Two parallel landing legs of a spraying drone need a tie low down, so that they don't rack when the drone lands with some forward drift.

The legs are 18 mm aluminium tubes, 132 mm apart between axes. The tie sits 142 mm up from the skid. It is slid on from the top of the legs before these go into the body, and then fixed. The legs have no holes there and shouldn't get any, since they are anodised and the tank's clamps use the length above.

Drift in a hard landing bends the tie with about 6 N m at each leg, in the plane of the two legs. It must hold in mud, sun and spray, and come off with hand tools. One goes on each side of the drone: 6,000 a year.

Without holes in the legs the tie has to clamp, so each end is a collar, 23 mm high, with a bore of 18.05 mm at mid-height that opens slightly both ways for the mould. A 1.5 mm slit runs from each bore into the beam. An M3 bolt across the slit, 16 mm from the leg's axis, closes the collar. The clamp thus lies inside the beam and needs no ears.

The material is moulded PA6-GF30, parted through the middle; the bolt holes are drilled in a jig.

The bending is in the plane of the legs, so the beam stands 18 mm deep that way and only 11 mm wide. Three through pockets, 5.6 mm wide, leave two walls of 2.7 mm, which keeps the plastic thin enough to cool evenly. At the pockets' outer ends the moment has fallen to about 4 N m, and the two walls see 4,000 / 290 = 14 MPa.

The model, in CadQuery:

```python
"""Rung. x runs from leg to leg and z up the legs; the origin is midway between the legs at the rung's mid-height, 142 mm up from the skid's axis."""

from math import radians, tan
import cadquery as cq

DRAFT = 0.6  # ribs, bores and short walls of all mouldings
CLEAR_M3 = 3.4
LEG_X = 66
LEG_D = 18
FIT = 0.05  # on the diameter, where a slit or glued bore is narrowest
RUNG_COLLAR, RUNG_BEAM, RUNG_SLIT, RUNG_BOLT_X = (23.5, 23), (11, 18), 1.5, 50
RUNG_POCKETS, RUNG_POCKET = (-31, 0, 31), (29, 5.6)


def slope(angle):
    return tan(radians(angle))


def both(size):
    return -size, size


def turned(points):
    """A round boss or bore about z, from its profile of radii and heights."""
    return cq.Workplane("XZ").polyline(points).close().revolve(360, (0, 0), (0, 1))


(d, height), (width, depth) = RUNG_COLLAR, RUNG_BEAM
top = height / 2

collar = turned([(0, 0), (d / 2, 0), (d / 2 - top * slope(DRAFT), top), (0, top)])

# The bore widens by its draft up to a 45 degree lead-in
bore_r, mouth_r = (LEG_D + FIT) / 2, (LEG_D + 1.3) / 2
lip = (top + bore_r - mouth_r) / (1 - slope(DRAFT))
leg_bore = turned([(0, 0), (bore_r, 0), (bore_r + lip * slope(DRAFT), lip), (mouth_r, top), (0, top)])

pockets = (
    cq.Workplane("XY")
    .pushPoints([(x, 0) for x in RUNG_POCKETS])
    .placeSketch(cq.Sketch().rect(*RUNG_POCKET).vertices().fillet(1))
    .extrude(height, taper=-DRAFT)
)
slits = (
    cq.Workplane("XY")
    .pushPoints([(x, 0) for x in both((RUNG_POCKETS[-1] + LEG_X) / 2)])
    .rect(LEG_X - RUNG_POCKETS[-1], RUNG_SLIT)
    .extrude(height, taper=-DRAFT)
)

# The upper half, from the parting plane up
half = cq.Workplane("XY").rect(2 * LEG_X, width).extrude(depth / 2, taper=DRAFT)
for x in both(LEG_X):
    half = half.union(collar.translate((x, 0, 0)))
half = half.cut(pockets).cut(slits)
for x in both(LEG_X):
    half = half.cut(leg_bore.translate((x, 0, 0)))

bolt_holes = (
    cq.Workplane("XZ")
    .pushPoints([(x, 0) for x in both(RUNG_BOLT_X)])
    .circle(CLEAR_M3 / 2)
    .extrude(width / 2 + 2, both=True)
)

result = half.union(half.rotate((0, 0, 0), (0, 1, 0), 180)).cut(bolt_holes)
```
